A child winds a toy's telescopic arm with this crank.

- It drives a 6 mm square shaft with 0.6 mm corner radii, which ends flush with the crank's outer face.
- An 11 mm round spacer bears on its inner face. A 9 mm washer under an M3 screw holds it from outside.
- At the far end an M5 bolt carries a turning knob, 16 mm in diameter.
- The cord winds at a radius of 13.1 mm. Normal pull is 8 N, and the child should then feel less than 5 N at the knob.
- A rough child pushes the knob with 30 N against the end stop. The cord must not see more than 100 N.
- Dry indoor use; 100,000 a year.

The cord's limit sets the longest lever: 100 × 13.1 / 30 = 43.7 mm. Light winding sets the shortest: 8 × 13.1 / 5 = 21 mm. I choose 40 mm, which gives 2.6 N from the normal pull and 92 N in the cord at worst.

The part is a flat link, laser-cut from birch plywood. Its weak point is the square hole, so the sheet is 6 mm thick. At 1.2 N m, with the pressure falling off over half of each face, the peak at the corners is about 17 MPa. Play and the shaft's rounded corners raise that, so the hole needs a wear test.

The hole is 6.3 mm square, for an easy fit by hand. An 11 mm radius round it leaves 7.8 mm of wood beside each flat, and bending there is only about 2.5 MPa. The knob's end has a 9 mm radius, a little wider than the knob, and a 5.3 mm hole.

The model, in CadQuery:

```python
"""Crank."""

from math import acos, atan2, cos, degrees, hypot, radians, sin
import cadquery as cq

BOLT_HOLE = 5.3
PLAY = 0.3  # running fits, and the least play of a cut piece
SHAFT = 6
CRANK_L = 40
CRANK_HUB_R = 11
CRANK_END_R = 9
CRANK_T = 6


def polar(r, angle, centre=(0, 0)):
    return (centre[0] + r * cos(radians(angle)), centre[1] + r * sin(radians(angle)))


def link_outline(a, ra, b, rb):
    """Two round ends and the tangents between them."""
    way = degrees(atan2(b[1] - a[1], b[0] - a[0]))
    side = degrees(acos((ra - rb) / hypot(b[0] - a[0], b[1] - a[1])))
    return (
        cq.Workplane("XY")
        .moveTo(*polar(ra, way + side, a))
        .threePointArc(polar(ra, way + 180, a), polar(ra, way - side, a))
        .lineTo(*polar(rb, way - side, b))
        .threePointArc(polar(rb, way, b), polar(rb, way + side, b))
        .close()
    )


crank = (
    link_outline((0, 0), CRANK_HUB_R, (CRANK_L, 0), CRANK_END_R)
    .extrude(CRANK_T)
    .cut(cq.Workplane("XY").rect(SHAFT + PLAY, SHAFT + PLAY).extrude(CRANK_T))
    .cut(cq.Workplane("XY").center(CRANK_L, 0).circle(BOLT_HOLE / 2).extrude(CRANK_T))
)

result = crank
```
